Just before a robot vacuum's wheel, this gear passes up to 0.36 N m at some 280 rpm or less, in both directions and in grease. It runs on a fixed 3 mm steel pin between seats 12.5 mm apart; from the lower seat, the acetal output gear (30 teeth, module 0.8, shift −0.3) spans −0.85 to 7.15 mm at 16.8 mm centre distance, and an acetal driving pinion (13 teeth, module 0.7, shift +0.3) spans 7.75 to 13.15 mm at 16.45 mm. The ratios are 34:13 in and 30:12 out, the output gear's hub, 7.7 mm across, rises past the upper level, and yearly need is 300,000.

The output mesh sets this gear: 0.36 N m on a 4.8 mm pitch radius is 75 N. The small end therefore has 12 teeth of module 0.8, 8 mm long, which gives about 7 mm of contact. They are shifted out by 0.3 module to avoid undercut.

- Both mating gears are acetal, so this one is moulded in unfilled PA6.
- The 34-tooth wheel carries only 0.36 / 0.0119 = 30 N. Module 0.7 and 4 mm of width serve it, and its 12.4 mm tip radius clears the output gear's hub by 0.6 mm.
- The web is 1.6 mm thick, sunk from both faces. A conical collar in the recess supports the small teeth.
- The bore is 12.2 mm long and 3.15 mm wide. Over the last 4.6 mm, at the small end, it widens by 0.1 mm, so that the core pin draws without losing the fit elsewhere.

CAD program (build123d, mm):

```python
"""Third gear, small end down. Its axis is z, and the pin's lower seat lies at z = 24.25."""

from functools import cache
from math import acos, asin, copysign, cos, degrees, hypot, pi, radians, sin, sqrt, tan
from build123d import *

DRAFT = 1
FINE_DRAFT = 0.7
MESHES = [(0.5, 13, 41), (0.6, 15, 42), (0.7, 13, 34), (0.8, 12, 30)]
SHIFT, BACKLASH, PRESSURE_ANGLE = 0.3, 0.12, 20                 # the pinions are shifted out, the wheels in
ROOT_FILLET = 0.4                                               # in modules
MIDDLE_Z, UPPER_Z = (32.4, 36.4), (37.4, 40.4)                  # the wheels turn on three levels, 1 apart
GEAR_Z = [(40.6, MIDDLE_Z[1], 33.4), (32, *UPPER_Z), (24.4, *MIDDLE_Z)]     # pinion's end, the wheel's face on that side, its other face
GEAR_HUB_WALL = 1.5
GEAR_HUB_RISE = 0.2
GEAR_RIM = 1.4
GEAR_WEB = 1.6
COLLAR_OVER, COLLAR_DRAFT = 0.7, 10                             # beyond the pinion's tips
BORE_DRAFTED = (0, 0, 4.6)                                      # the long bore widens by 0.1 toward its pinion's end
PINS = [(2, 28.8, 14), (2, 28.4, 14), (3, 18.4, 24)]            # diameter, foot, length
PIN_PLAY = 0.15
GEAR_ENDS = [sorted((z0, z2 + copysign(GEAR_HUB_RISE, z2 - z0))) for z0, z1, z2 in GEAR_Z]


def polar(r, angle, at=(0, 0)):
    return (at[0] + r * cos(radians(angle)), at[1] + r * sin(radians(angle)))


def slope(angle):
    return tan(radians(angle))


def post(at, r, z0, z1, draft=DRAFT):
    """A round boss or core pin, r at its root z0, that narrows toward z1."""
    tip, way = r - abs(z1 - z0) * slope(draft), Plane((*at, z0), z_dir=(0, 0, z1 - z0))
    return Solid.make_cone(r, tip, abs(z1 - z0), way) if draft else Solid.make_cylinder(r, abs(z1 - z0), way)


def lead_in(at, r, z, way, size=0.3):
    """The chamfer at the mouth of a hole of radius r that runs from z along way."""
    return Solid.make_cone(r + size, r - 0.2, size + 0.2, Plane((*at, z), z_dir=(0, 0, way)))


def teeth(module, count, shift, z):
    """An involute spur gear with filleted roots and a tooth on x; each gear gives half of the backlash."""
    pitch, alpha, blend = module * count / 2, radians(PRESSURE_ANGLE), module * ROOT_FILLET
    base, tip, root = pitch * cos(alpha), pitch + module * (1 + shift), root_radius(module, count, shift)
    involute = lambda r: tan(acos(min(base / r, 1))) - acos(min(base / r, 1))
    thick = module * (pi / 2 + 2 * shift * tan(alpha)) - BACKLASH / 2
    half = lambda r: degrees(thick / (2 * pitch) + involute(pitch) - involute(r))
    # the fillet meets the involute, or else the radial flank under the base circle
    centre = root + blend
    if centre > hypot(base, blend):
        foot, toe = hypot(base, sqrt(centre ** 2 - base ** 2) - blend), half(centre) + degrees(blend / base)
    else:
        foot, toe = sqrt(centre ** 2 - blend ** 2), half(base) + degrees(asin(blend / centre))
    radii = [foot + (tip - foot) * k / 6 for k in range(7)]
    edges = []
    for k in range(count):
        on = lambda r, angle: Vector(*polar(r, 360 * k / count + angle), z)
        along = lambda angle: Vector(*polar(1, 360 * k / count + angle + 90))
        edges += [Edge.make_tangent_arc(on(root, -toe), along(-toe), on(foot, -half(foot))),
                  Edge.make_spline([on(r, -half(r)) for r in radii]),
                  Edge.make_three_point_arc(on(tip, -half(tip)), on(tip, 0), on(tip, half(tip))),
                  Edge.make_spline([on(r, half(r)) for r in radii[::-1]]),
                  Edge.make_tangent_arc(on(root, toe), -along(toe), on(foot, half(foot))),
                  Edge.make_three_point_arc(on(root, toe), on(root, 180 / count), on(root, 360 / count - toe))]
    return Face(Wire(edges))


def root_radius(module, count, shift):
    return module * (count / 2 - 1.25 + shift)


def compound_gear(k):
    """The wheel of mesh k with the pinion of the next on one side, and a web cored from both sides."""
    (module, _, count), (next_module, next_count, _), (z0, z1, z2) = MESHES[k], MESHES[k + 1], GEAR_Z[k]
    way, bore = copysign(1, z2 - z0), (PINS[k][0] + PIN_PLAY) / 2
    rim, recess = root_radius(module, count, -SHIFT) - GEAR_RIM, (z2 - z1 - way * GEAR_WEB) / 2
    with BuildPart() as gear:
        extrude(teeth(module, count, -SHIFT, z1), abs(z2 - z1), dir=(0, 0, way))
        add([post((0, 0), rim, z1, z1 + recess), post((0, 0), rim, z2, z2 - recess)], mode=Mode.SUBTRACT)
        # the pinion's teeth stand on a collar, which buttresses them
        add(post((0, 0), next_module * (next_count / 2 + 1 + SHIFT) + COLLAR_OVER, z1 + recess, z1, COLLAR_DRAFT))
        extrude(teeth(next_module, next_count, SHIFT, z0), abs(z1 - z0), dir=(0, 0, way))
        add(post((0, 0), bore + GEAR_HUB_WALL, z2 - recess, z2 + way * GEAR_HUB_RISE))
        add([post((0, 0), bore, *GEAR_ENDS[k], 0), lead_in((0, 0), bore, GEAR_ENDS[k][0], 1)], mode=Mode.SUBTRACT)
        if BORE_DRAFTED[k]:
            add(post((0, 0), bore + BORE_DRAFTED[k] * slope(FINE_DRAFT), z0, z0 + way * BORE_DRAFTED[k], FINE_DRAFT), mode=Mode.SUBTRACT)
    return gear.part


@cache
def make_third_gear():
    return compound_gear(2)


result = make_third_gear()
```
